Twelve optical fibres, glued into a ribbon, enter the rear of a ferrule. This piece centres the ribbon there and stops liquid epoxy from running out behind until it has cured. Distances run back from the floor of the ferrule's pocket.
- Pocket: 3.6 mm wide, 1.6 mm high, corners of 0.25 mm radius, 3.0 mm deep.
- Ribbon: 3.1 x 0.3 mm, on the pocket's axis, threaded through from behind by hand.
- Behind the ferrule a keeper closes over whatever stands out. Its recess is 3.7 mm wide, reaches 0.87 mm below the axis, is open above, and ends 4.2 mm from the datum.
- No load but the push that fits it.
- 200,000 a year.

To dam the epoxy, the piece has to fill its pocket without being forced against the glass. That asks for a soft material: TPE, moulded on a blade that forms the slit.

It is 3.6 mm wide and 1.65 mm high, so it sits 0.05 mm tight in the pocket's height. The nose tapers by 0.2 mm above and below over the first 0.6 mm and finds its way in.

The slit is 3.15 x 0.45 mm, which leaves the ribbon 0.025 mm at each edge and 0.075 mm above and below. At the rear it opens to 0.85 mm high over 0.6 mm, as a funnel for threading.

At 4 mm long it stands 1 mm out of the ferrule, enough to grip, and stops 0.2 mm short of the recess's end. The walls beside the slit are only 0.22 mm thick.

CAD program (OpenSCAD, mm):

```openscad
/*
Ferrule boot. Centres the ribbon in the ferrule and dams the epoxy.

X runs back along the pocket's axis, Y across and Z up. The pocket's floor is at X = 4.
*/

$fn = 96;

CORNER_R = 0.25; // on the outside edges, as in the pocket's corners
POCKET_W = 3.6;
POCKET_X = 4;
FERRULE_BOOT_H = 1.65;
FERRULE_BOOT_L = 4;
FERRULE_BOOT_LEAD = 0.2;
SLIT_W = 3.15;
SLIT_H = 0.45;
RIBBON_END = POCKET_X + FERRULE_BOOT_L;
eps = 0.01;

// Extrudes a YZ profile along the axis from x.
module across(x, length) {
    translate([x, 0, 0])
        rotate([90, 0, 90])
            linear_extrude(height = length)
                children();
}

// Extrudes an XZ profile to a width centred on the axis.
module sideways(width) {
    rotate([90, 0, 0])
        linear_extrude(height = width, center = true)
            children();
}

// tapered nose
module nose() {
    sideways(2 * POCKET_W)
        polygon([
            [POCKET_X - 3 * eps, FERRULE_BOOT_H / 2 - FERRULE_BOOT_LEAD - eps],
            [POCKET_X + 3 * (FERRULE_BOOT_LEAD + eps), FERRULE_BOOT_H / 2 + eps],
            [POCKET_X - 3 * eps, FERRULE_BOOT_H / 2 + eps]
        ]);
}

// funnel for the ribbon
module funnel() {
    sideways(SLIT_W)
        polygon([
            [RIBBON_END + 3 * eps, -SLIT_H / 2 - FERRULE_BOOT_LEAD - eps],
            [RIBBON_END + 3 * eps, SLIT_H / 2 + FERRULE_BOOT_LEAD + eps],
            [RIBBON_END - 3 * FERRULE_BOOT_LEAD, SLIT_H / 2],
            [RIBBON_END - 3 * FERRULE_BOOT_LEAD, -SLIT_H / 2]
        ]);
}

module boot() {
    difference() {
        across(POCKET_X, FERRULE_BOOT_L)
            offset(r = CORNER_R)
                offset(delta = -CORNER_R)
                    square([POCKET_W, FERRULE_BOOT_H], center = true);

        across(POCKET_X - eps, FERRULE_BOOT_L + 2 * eps)
            square([SLIT_W, SLIT_H], center = true);

        nose();
        mirror([0, 0, 1]) nose();

        funnel();
    }
}

boot();
```
